Once per turn, this last gear of a toy's pump must pull a spring-loaded piston back 12.6 mm and then release it at once. It runs on a 2 mm steel pin. From the rack's middle plane, the pin's seat is at −2.2 mm and the far wall at 15 mm. The acetal rack is 4 mm wide, module 0.8, its datum line 5.76 mm from the pin's axis. Its leading tooth is 3 mm thick, the next is missing, and two follow that are 1 mm thick, their driven flanks cut back 0.2 mm. The pull rises to 19.5 N. An acetal pinion with 10 teeth, module 0.5, shifted +0.3, drives the gear from 14.5 mm away, at 4.0 to 7.6 mm. The pinion's own wheel, at 7.6 to 10.6 mm, reaches to 2.15 mm from this gear's axis. The piston's spring seat sweeps past, 3.5 mm to each side of the plane. It turns at 85 rpm, greased, for 28,500 shots; 100,000 are made a year.

To let go at once, the gear may have teeth on only part of its rim. I cut four from a 14-tooth blank with a 5.6 mm pitch radius. Drawing 12.6 mm takes 130 to 140°, and the bare rest lets the piston fly home.

The first and last teeth carry the spring alone. The rack's missing tooth leaves room to join the first two into one thick tooth. The last would see 19.5 N at its tip, 1.8 mm above a 1.35 mm root: 29 MPa on every shot, too much for nylon in the long run. A buttress behind it, sloping down over 30°, stiffens it.

I mould it in PA6, which is tough under shocks and runs well on acetal. The drive side has 48 teeth, for 58 at 14.5 mm. That wheel starts at 4.2 mm and so passes the spring seat by 0.7 mm. A ring-shaped recess in the sector and a 1.6 mm web in the wheel thin the part, but the joined tooth stays 3.4 mm thick: it needs the gate close by and a long hold in the mould, or it can sink.

CAD program (build123d, mm):

```python
"""Sector gear. The first two teeth are one, and the last is buttressed, since these carry the spring alone."""

import math
from build123d import *

GEAR_BORE = 2.1
LEAD_IN = 0.4
MODULE = 0.5
BACKLASH = 0.08
PINION_SHIFT = 0.3
WHEEL_TEETH = 48
SECTOR_MODULE, SECTOR_BLANK, SECTOR_SHIFT, SECTOR_TEETH, BUTTRESS = 0.8, 14, 0.2, 4, 30
GEAR_W = 3
SLEEVE_D = 3.8
RACK_W = 4
SECTOR_Y = 4.2
CASE_RIGHT = 15
X = Vector(1, 0, 0)
Z = Vector(0, 0, 1)
CUT = Mode.SUBTRACT


def polar(centre, radius, angle):
    return centre[0] + radius * math.cos(math.radians(angle)), centre[1] + radius * math.sin(math.radians(angle))


def outline(points, plane=Plane.XY):
    """A closed sketch. (u, v) is a corner, (u, v, r) a rounded one; a list is a smooth run, and an arc if it has three points."""
    runs = [p if isinstance(p, list) else [p[:2]] for p in points]
    with BuildSketch(plane) as sketch:
        with BuildLine():
            for run, following in zip(runs, runs[1:] + runs[:1]):
                if len(run) > 1:
                    (ThreePointArc if len(run) == 3 else Spline)(*run)
                if math.dist(run[-1], following[0]) > 1e-6:
                    Line(run[-1], following[0])
        make_face()
        for u, v, radius in (p for p in points if isinstance(p, tuple) and len(p) == 3):
            fillet(sketch.vertices().sort_by_distance((u, v, 0))[0], radius)
    return sketch.sketch


def level(z):
    return Plane.XY.offset(z)


def prism(points, plane, length, draft=0):
    """An outline drawn out from its plane; a positive draft narrows it."""
    with BuildPart() as part:
        extrude(outline(points, plane), abs(length), dir=plane.z_dir * math.copysign(1, length), taper=draft)
    return part.part


def post(at, way, d, length, draft=0):
    """A round post or hole, d across where it starts; a positive draft widens it along its way."""
    plane = Plane(at, z_dir=way)
    return Solid.make_cone(d / 2, d / 2 + length * math.tan(math.radians(draft)), length, plane) if draft else Solid.make_cylinder(d / 2, length, plane)


def lead_in(at, way, d):
    """The chamfer in the mouth of a hole."""
    return post(at, way, d + 2 * LEAD_IN, LEAD_IN + 0.2, -45)


def turned(points, at=(0, 0, 0), way=Z, seam=X):
    """A body of revolution from (along, radius) points."""
    with BuildPart() as part:
        revolve(outline(points, Plane(at, x_dir=way, z_dir=way.cross(seam))), Axis(at, way))
    return part.part


def flank_of(module, count, shift):
    """The root radius of an involute wheel, and (radius, half angle) of a tooth from its base circle to its tip."""
    pitch, pressure = module * count / 2, math.radians(20)
    base, tip, thickness = pitch * math.cos(pressure), pitch + module * (1 + shift), module * (math.pi / 2 + 2 * shift * math.tan(pressure)) - BACKLASH / 2
    rise = [(r, math.degrees(thickness / pitch / 2 + math.tan(pressure) - pressure - math.tan(a) + a)) for r in (base, (base + tip) / 2, tip) for a in [math.acos(base / r)]]
    return pitch - module * (1.25 - shift), rise


def toothed(count, shift, z0, z1):
    """A spur wheel with a tooth on +x."""
    (root, rise), points = flank_of(MODULE, count, shift), []
    for angle in (-k * 360 / count for k in range(count)):
        points += [polar((0, 0), root, angle + rise[0][1]), [polar((0, 0), r, angle + a) for r, a in rise], [polar((0, 0), r, angle - a) for r, a in rise[::-1]], polar((0, 0), root, angle - rise[0][1])]
    return prism(points, level(z0), z1 - z0)


def gear(z, small):
    """A large wheel that starts at z, on its pinion or sector."""
    end, land, drafted = CASE_RIGHT - 0.2, 3, 4.6
    with BuildPart() as wheel:
        add([toothed(WHEEL_TEETH, -PINION_SHIFT, z, z + GEAR_W), small])
        add(turned([(z + GEAR_W, 3), (z + 1.6, 3.2), (z + 1.6, WHEEL_TEETH * MODULE / 2 - 2.4), (z + GEAR_W, WHEEL_TEETH * MODULE / 2 - 2.2)]), mode=CUT)
        add(post((0, 0, z + GEAR_W), Z, SLEEVE_D + 0.1, end - z - GEAR_W, -0.5))
        # the bore runs on a land at each end, and has draft between them
        r, wide = GEAR_BORE / 2, GEAR_BORE / 2 + drafted * math.tan(math.radians(0.5))
        add([turned([(-5, 0), (-5, wide), (end - land - drafted, wide), (end - land, r), (end, r), (end, 0)]), lead_in((0, 0, small.bounding_box().min.Z), Z, GEAR_BORE - 0.2)], mode=CUT)
    return wheel.part


(root, rise), step = flank_of(SECTOR_MODULE, SECTOR_BLANK, SECTOR_SHIFT), 360 / SECTOR_BLANK

def face(k, way):
    """The driving (way 1) or the idle (-1) flank of a tooth, with the fillet at its root."""
    return [(*polar((0, 0), root, way * (rise[0][1] + 0.5) - k * step), 0.3), [polar((0, 0), r, way * a - k * step) for r, a in rise[::way]]][::way]

last, tip = (SECTOR_TEETH - 1) * step, rise[-1][0]
points = [*face(0, 1), [polar((0, 0), tip, a) for a in (rise[-1][1], -step / 2, -step - rise[-1][1])], *face(1, -1), *face(2, 1), *face(2, -1), *face(3, 1)]
points += [polar((0, 0), tip, -last - rise[-1][1]), [polar((0, 0), root, a) for a in (-last - BUTTRESS, 180, step)]]
with BuildPart() as sector:
    add(prism(points, level(-RACK_W / 2), SECTOR_Y + RACK_W / 2))
    add(turned([(-RACK_W / 2, 2.05), (SECTOR_Y - 1, 2.1), (SECTOR_Y - 1, 3.15), (-RACK_W / 2, 3.2)]), mode=CUT)

result = gear(SECTOR_Y, sector.part)
```
